Please design the load-bearing core of a switch handle. A plastic grip encloses it, and a steel tang takes its torque to the switch.

The datum is where the shaft's axis meets the hub's inner face, z outward and y along the arm. The tang's neck is 15 x 6 mm. It stands on the axis and ends at z = 8 mm. Seen from outside, its 15 mm width is turned 45 degrees clockwise from the arm.

The grip's hub is 33 mm across and has room for the core from z = 2 to 12 mm. Its arm starts from the hub at z = 7.5 mm. At y = 16 mm it turns outward by 18 degrees, which makes room for a gloved hand, and runs on for 144 mm. For the first 61 mm past that bend it is 20 mm wide and at least 10 mm thick, then it widens.

The arm's end lies 153 mm from the axis. It must bear 100 N in any direction without lasting bend, and 150 N in the turning direction without breaking. We build 50,000 handles a year.

With 100 N at its end, the handle bends most beside the hub, so the steel is sized there. I blank the core from 5 mm S355 and bend it once by 18 degrees, with a 5 mm inside radius, to follow the grip.

The arm is 14 mm wide, which leaves 3 mm of plastic at each edge. A load along the shaft is close to the worst, as it bends the thin side. Where the arm meets its round head the lever is 141 mm, so the stress is 14,100/58 = 243 MPa, against 355. At 4 mm thick it would be 379 MPa, above yield.

The head is 27 mm across. Its slot, 15.3 x 6.3 mm, takes the tang's neck with 0.15 mm a side. At least 5 mm of steel remains outside the slot's corners. The tang ends 2 mm below the outer face, so a weld can fill the slot flush.

The core stops 106 mm past the bend. Beyond it only 100 N x 38 mm = 3.8 Nm is left for the wider plastic end.

The model, in CadQuery:

```python
"""Handle core. The steel lever inside the grip."""

from math import cos, radians, sin, tan
import cadquery as cq

PLAY = 0.15  # a side, at seats
TANG_T = 6
NECK_W = 15
TANG_TURN = 45
NECK_SLOT = (NECK_W + 2 * PLAY, TANG_T + 2 * PLAY)
CORE_T, CORE_W, CORE_L, CORE_HEAD_D, CORE_BEND_R = 5, 14, 106, 27, 5
CORE_AT = 7.5
BEND_AT = 16
LEAN = 18

under = CORE_AT - CORE_T / 2
s, c = sin(radians(LEAN)), cos(radians(LEAN))
outer_r = CORE_BEND_R + CORE_T
# centre of the bend, in Y and Z
bend_y = BEND_AT - (CORE_BEND_R + CORE_T / 2) * tan(radians(LEAN / 2))
bend_z = under + outer_r
# underside of the arm's far end
tip_y = BEND_AT + CORE_L * c + CORE_T / 2 * s
tip_z = CORE_AT + CORE_L * s - CORE_T / 2 * c

lever = (
    cq.Workplane("YZ")
    .moveTo(0, under)
    .lineTo(bend_y, under)
    .tangentArcPoint((bend_y + outer_r * s, bend_z - outer_r * c), relative=False)
    .lineTo(tip_y, tip_z)
    .lineTo(tip_y - CORE_T * s, tip_z + CORE_T * c)
    .lineTo(bend_y + CORE_BEND_R * s, bend_z - CORE_BEND_R * c)
    .tangentArcPoint((bend_y, under + CORE_T), relative=False)
    .lineTo(0, under + CORE_T)
    .close()
    .extrude(CORE_W / 2, both=True)
)
head = cq.Workplane("XY", origin=(0, 0, under)).circle(CORE_HEAD_D / 2).extrude(CORE_T)
slot = (
    cq.Workplane("XY")
    .box(*NECK_SLOT, CORE_T)
    .rotate((0, 0, 0), (0, 0, 1), TANG_TURN)
    .translate((0, 0, CORE_AT))
)

result = lever.union(head).cut(slot)
```
